- Clean-water tank and lower body of a floor-cleaning robot; at least 110 L.
- Datum: floor under the rear axle's middle; x right, y forward, z up.
- Envelope: x ±466, y -402 to 750, z 150 to 650.
- Stands on a plate at z 300; six M8 screws from below at x ±370, y 180, 440 and 700.
- Keep free: a battery with electronics, x ±245, y -215 to 240, open above; two gas springs beside it, out to x ±279, y -204 to 95; pumps and a rear panel behind it, x ±280, up to z 550, open to the rear, where the panel swings down; two brush motors of 122 mm at x ±203, y 320, which rise to z 467; the brush lift, x ±58, y 284 to 402, up to z 518; a steering motor at x 135, y 680, up to z 505; the steering head, x -115 to 88, from y 600 forward, up to z 424; a router beside it, out to x -213, y 650 to 730, up to z 328; tyres of 260 mm at x ±396 outward, y 0; frame members below the plate, ahead of y -168.
- Cables cross between battery and steering motor.
- The upper body, up to 2,200 N, rests on the top, on four rubber pads with M6 studs at x ±424, y 290 and 722, and hinges at the rear on four M6 screws at x ±170 and ±222, z 629.5. Its 52 mm drain hose hangs into the top at x -342, from y -221 back, down to z 589. Its blower, 96 mm across, hangs at x 75, y 540, down to z 622.
- A pump draws from the lowest point.
- The dock fills it through a 13 mm nipple; two float switches tell full and empty.
- On the left, behind a door held by three magnets with M4 studs, sit the filler and a 3 L detergent can, 84 x 224 x 208.
- Detergent, knocks. 200 a year.

The water has to wrap round a battery and a motor, so the tank is a hollow shape with deep bays. Rotomoulding makes that in one seamless piece, and its tools suit 200 a year. HDPE stands detergent and knocks; the wall is 6 mm.

Two side tanks, outside x ±282, hold most of the water. A saddle joins them between the bays, from y 410 to 600, so one filler serves both. Its top dips to z 590 as a trough for the cables.

Behind the rear wheels a leg on each side runs down to z 163. The left one holds the outlet, at z 192; the right keeps a few litres until drained.

The bays draw downward with 2° of draft, and outer edges are R10. Countersunk seats take spin-welded thread bosses. At the hinge, holes run right through for welded tubes, so the screws can clamp against metal behind instead of pulling on the wall.

The part in FreeCAD (millimetres):

```python
"""Solution tank."""

import math

import FreeCAD as App
import Part
from FreeCAD import Vector

UP, DOWN, LEFT, FORE, AFT = (0, 0, 1), (0, 0, -1), (-1, 0, 0), (0, 1, 0), (0, -1, 0)
SIDES = (-1, 1)
XY = App.Placement()
XZ = App.Placement(Vector(), App.Rotation(Vector(1, 0, 0), 90))  # normal -y
YZ = App.Placement(Vector(), App.Rotation(Vector(1, 1, 1), 120))  # normal +x
INSERT = {4: (10, 16, 16), 6: (14, 22, 20), 8: (18, 26, 22)}  # blind spin-weld bosses: thread, (body, 90 degree head, length)
FOOT = (466, 976, -402, 2.4, 8.6, 4.5, 3.9)  # half width, front, rear, and the exponents of the front and rear curves
WAIST_Y, LOWER_Z, LEG_Z = 95, 650, 163
TANK_WALL = 6
EDGE_R = 10
DRAFT = math.tan(math.radians(2))  # on the deep cores of the bays, and so on the sides of the rear recess
BAY_X, BAY_Y, RECESS_Z, ARCH_R, ARCH_Y = 282, -335, 566, 160, -168
SADDLE_X, SADDLE_Y, SADDLE_Z = 240, (410, 600), 590  # the tank's two sides join here, under a trough for the cables
POCKET_X = -350
POCKET_Y = (330, 404, 656)
POCKET_Z = (544, 420)
FLANK_X, FLANK_Y, NOSE_Y = 450, (185, 410), 750
HINGE_X = 196
HINGE_Z = 652.5
HINGE_W = 84
HINGE_SEAT_Y = -386
LEAF_PITCH = 52
LEAF_REACH = 23
HINGE_TUBE = (12, 2.5)
HOSE_D = 52
HOSE_X = -342
OUTLET_Y = -250
FILLED_Z = 598
EMPTY_Z = 230
SUMP_Z = 192
FLOOR_Z = 300


def at(x, y, z, way=UP):
    """A place whose z axis points the given way."""
    return App.Placement(Vector(x, y, z), App.Rotation(Vector(0, 0, 1), Vector(way)))


def mirrored(half):
    """The whole of an outline whose right half is given."""
    return [*half, *((-p[0], *p[1:]) for p in reversed(half) if p[0])]


def outline(points, grow=0):
    """A face through corners (u, v) or (u, v, radius), widened all round."""
    area = sum(a[0] * b[1] - a[1] * b[0] for a, b in zip(points, [*points[1:], points[0]]))
    points = points[:: 1 if area > 0 else -1]
    corners = []
    for before, here, after in zip([points[-1], *points], points, [*points[1:], points[0]]):
        a, p, b = (Vector(q[0], q[1], 0) for q in (before, here, after))
        come, go = (p - a).normalize(), (b - p).normalize()
        turn, along = come.x * go.y - come.y * go.x, come.dot(go)
        p = p + Vector(come.y + go.y, -come.x - go.x, 0) * (grow / (1 + along))
        radius = max(0, (here[2] if len(here) == 3 else 0) + (grow if turn > 0 else -grow))
        reach = radius * abs(turn) / (1 + along)
        middle = p + (go - come).normalize() * (radius / math.sqrt((1 + along) / 2) - radius)
        corners.append((p - come * reach, middle, p + go * reach, radius))
    edges = []
    for (start, middle, end, radius), following in zip(corners, [*corners[1:], corners[0]]):
        if radius > 0:
            edges.append(Part.Arc(start, middle, end).toShape())
        edges.append(Part.LineSegment(end, following[0]).toShape())
    return Part.Face(Part.Wire(edges))


def oblong(x, y, w, h, r):
    return [(x - w / 2, y - h / 2, r), (x + w / 2, y - h / 2, r), (x + w / 2, y + h / 2, r), (x - w / 2, y + h / 2, r)]


def plate(face, low, high, plane=XY):
    """Extrudes a face between two heights over a plane."""
    solid = face.translated(Vector(0, 0, low)).extrude(Vector(0, 0, high - low))
    return solid.transformed(plane.toMatrix())


def pebble(x0, x1, y0, y1, z0, z1, r, grow=0):
    """A box with all edges round: a core of a rotational mould. Grown by the wall, it gives the inside."""
    solid = Part.makeBox(x1 - x0 + 2 * grow, y1 - y0 + 2 * grow, z1 - z0 + 2 * grow, Vector(x0 - grow, y0 - grow, z0 - grow))
    return solid.makeFillet(r + grow, solid.Edges)


def core(points, plane, low, high, r, grow=0):
    """The same for any smooth outline."""
    solid = plate(outline(points, grow), low - grow, high + grow)
    ends = [e for e in solid.Edges if e.BoundBox.ZLength < 0.01]
    return solid.makeFillet(r + grow, ends).transformed(plane.toMatrix())


def drafted_core(points, half, level, r, grow=0):
    """A core with this side view. It has this half width at that level, and narrows upward."""
    side_view = plate(outline(points, grow), -2 * half, 2 * half, YZ)
    taper = plate(outline(mirrored([(half + grow + (level - z) * DRAFT, z) for z in (-100, 1400)])), -1100, 1100, XZ)
    solid = side_view.common(taper).Solids[0]
    sides = [f for f in solid.Faces if abs(f.normalAt(0, 0).x) > 0.9]
    return solid.makeFillet(r + grow, [e for f in sides for e in f.Edges])


def in_plan(x, y):
    end, across, along = (FOOT[1], *FOOT[3:5]) if y > WAIST_Y else (FOOT[2], *FOOT[5:7])
    return abs(x / FOOT[0]) ** across + abs((y - WAIST_Y) / (end - WAIST_Y)) ** along < 1


def crossing(inside, low, high):
    for _ in range(32):
        middle = (low + high) / 2
        low, high = (middle, high) if inside(middle) else (low, middle)
    return low


def plan_point(turn, z):
    x = FOOT[0] * math.sin(turn)
    y = abs((FOOT[1] if math.cos(turn) > 0 else FOOT[2]) - WAIST_Y) * math.cos(turn)
    s = crossing(lambda s: in_plan(s * x, WAIST_Y + s * y), 0.9, 1.5)
    return Vector(s * x, WAIST_Y + s * y, z)


def girth(z, inset, count=64):
    """The closed curve round the body, inset square to the skin."""
    points = []
    for k in range(count):
        turn = 2 * math.pi * (k / count + 3 / 8)
        along = plan_point(turn + 0.001, z) - plan_point(turn - 0.001, z)
        points.append(plan_point(turn, z) - Vector(UP).cross(along).normalize() * inset)
    curve = Part.BSplineCurve()
    curve.interpolate(Points=points[::-1], PeriodicFlag=True, Parameters=[float(k) for k in range(count + 1)])
    return Part.Wire([curve.toShape()])


def hull(low, high, inset=0):
    """The upright wall of the lower body."""
    return Part.Face(girth(low, inset)).extrude(Vector(0, 0, high - low))


def on_bay(side, y, z):
    return at(side * (BAY_X + (LOWER_Z - z) * DRAFT), y, z, (-side, 0, -DRAFT))


LEAF_FIX = [at(s * HINGE_X + u * LEAF_PITCH / 2, HINGE_SEAT_Y, HINGE_Z - LEAF_REACH, AFT) for s in SIDES for u in SIDES]
PAD_FIX = [at(s * 424, y, LOWER_Z) for s in SIDES for y in (722, 290)]
TANK_FIX = [at(s * 370, y, FLOOR_Z, DOWN) for s in SIDES for y in (180, 440, 700)]
DOOR_FIX = [at(-FLANK_X, y, z, LEFT) for y, z in ((705, 600), (705, 450), (376, 480))]
FILLER = at(POCKET_X, 378, 586, LEFT)
TANK_INLET = at(-150, SADDLE_Y[1] - (LOWER_Z - 420) * DRAFT, 420, (0, 1, -DRAFT))
FILLED_SWITCH = on_bay(1, 150, FILLED_Z)
TANK_OUTLET, TANK_DRAIN, EMPTY_SWITCH = on_bay(-1, -262, SUMP_Z), on_bay(1, -262, SUMP_Z), on_bay(-1, -225, EMPTY_Z)  # in the tank's two legs
SOLUTION_BOSSES = {8: TANK_FIX, 6: PAD_FIX, 4: DOOR_FIX}


def carve(form, *cores):
    for one in cores:
        form = form.cut(one)
    return form


def unified(form):
    """Joins the faces and edges that continue each other, also across the seam of the hull."""
    unify = Part.ShapeUpgrade.UnifySameDomain(form, True, True, True)
    unify.build()
    return unify.shape()


def grown(form, by):
    """Growing a shape rounds all its edges by as much."""
    return form.Solids[0].makeOffsetShape(by, 0.001)


def hinge_seats(w):
    return [core(oblong(s * HINGE_X, HINGE_Z, HINGE_W + 44, 108, 24), XZ, -HINGE_SEAT_Y, 450, 20, w) for s in SIDES]


def cutter(d, depth, countersink=None):
    mouth = [(d, (d - countersink) / 2), (countersink + 6, 3)] if countersink else [(d, 3)]
    return round_part((0, -depth), (d, -depth), *mouth, (0, 3))


def drill(form, holes):
    """Cuts holes (diameter, depth, places) in one go; a countersink may follow."""
    return form.cut([cutter(d, depth, *sink).transformed(place.toMatrix()) for d, depth, places, *sink in holes for place in places])


def boss_seats(bosses):
    return [(body, length, places, head) for thread, places in bosses.items() for body, head, length in [INSERT[thread]]]


def flank_step(side, w):
    """The front of each flank lies deeper, behind a slanting bevel."""
    top, foot = Vector(0, FLANK_Y[0], LOWER_Z), Vector(0, FLANK_Y[1], FLOOR_Z)
    section = [(side * x, *rest) for x, *rest in ((FLANK_X, 0, 20), (FLANK_X + 28, -60), (600, -60), (600, 900), (FLANK_X, 900))]
    return plate(outline(section, w), 200 - 3 * (top - foot).Length, 200, at(top.x, top.y, top.z, top - foot))


def bay_cores(w):
    """The battery bay with the rear recess, and the steering bay. Both are drawn downward."""
    (s0, s1), low, high = SADDLE_Y, LOWER_Z * DRAFT, (800 - LOWER_Z) * DRAFT
    rear = [(-500, 0, 30), (s0 + low, 0, 30), (s0 - high, 800, 30), (BAY_Y, 800, 30), (BAY_Y, RECESS_Z, EDGE_R + 5), (-500, RECESS_Z, 30)]
    front = [(s1 - low, 0, 30), (900, 0, 30), (900, 800, 30), (s1 + high, 800, 30)]
    return [drafted_core(points, BAY_X, LOWER_Z, 22, w) for points in (rear, front)]


def solution_shape(w):
    (y0, y1, y2), (shelf, floor) = POCKET_Y, POCKET_Z
    pocket = [(y0, 800, 14), (y0, shelf, 14), (y1, shelf, EDGE_R + 5), (y1, floor, 14), (y2, floor, 14), (y2, 800, 14)]
    trough = mirrored([(SADDLE_X, SADDLE_Z, 16), (SADDLE_X + 20, 800)])
    form = hull(LEG_Z + w, LOWER_Z - w, w)
    form = unified(form.cut(Part.makeBox(1000, 1100 - NOSE_Y + w, 700, Vector(-500, NOSE_Y - w, 0))))
    form = carve(form, pebble(-700, 700, ARCH_Y, 1200, -200, FLOOR_Z, ARCH_R, w), *bay_cores(w), *(flank_step(s, w) for s in SIDES))
    form = unified(form.cut(plate(outline(trough, w), -NOSE_Y, 0, XZ)))
    form = carve(form, core(oblong(HOSE_X, LOWER_Z, HOSE_D + 8, 140, 26), XZ, -OUTLET_Y - 40, 500, 14, w), *hinge_seats(w))
    form = carve(form, pebble(400, 520, 560, 660, 618, 800, 10, w))  # finger notch under the upper body
    return carve(form, pebble(-350, 350, ARCH_Y - 6, 60, 0, FLOOR_Z + 3, 8, w), core(pocket, YZ, -520, POCKET_X, 10, w))  # room for the rails, and the pocket behind the door


def solution_holes():
    return [
        *boss_seats(SOLUTION_BOSSES),
        (HINGE_TUBE[0] + 0.1, BAY_Y - HINGE_SEAT_Y + 3, LEAF_FIX),
        (52, 12, [FILLER]),
        (22, 12, [TANK_OUTLET, TANK_DRAIN, TANK_INLET, EMPTY_SWITCH, FILLED_SWITCH]),
    ]


def round_part(*profile):
    """Revolves corners (diameter, z) about z."""
    points = [Vector(d / 2, 0, z) for d, z in profile]
    return Part.Face(Part.makePolygon([*points, points[0]])).revolve(Vector(0, 0, 0), Vector(0, 0, 1), 360)


shape = solution_shape(EDGE_R)
holes = solution_holes()

body = grown(shape, EDGE_R)
body = carve(body, grown(shape, EDGE_R - TANK_WALL))
body = drill(body, holes)

result = body
Part.show(result)
```
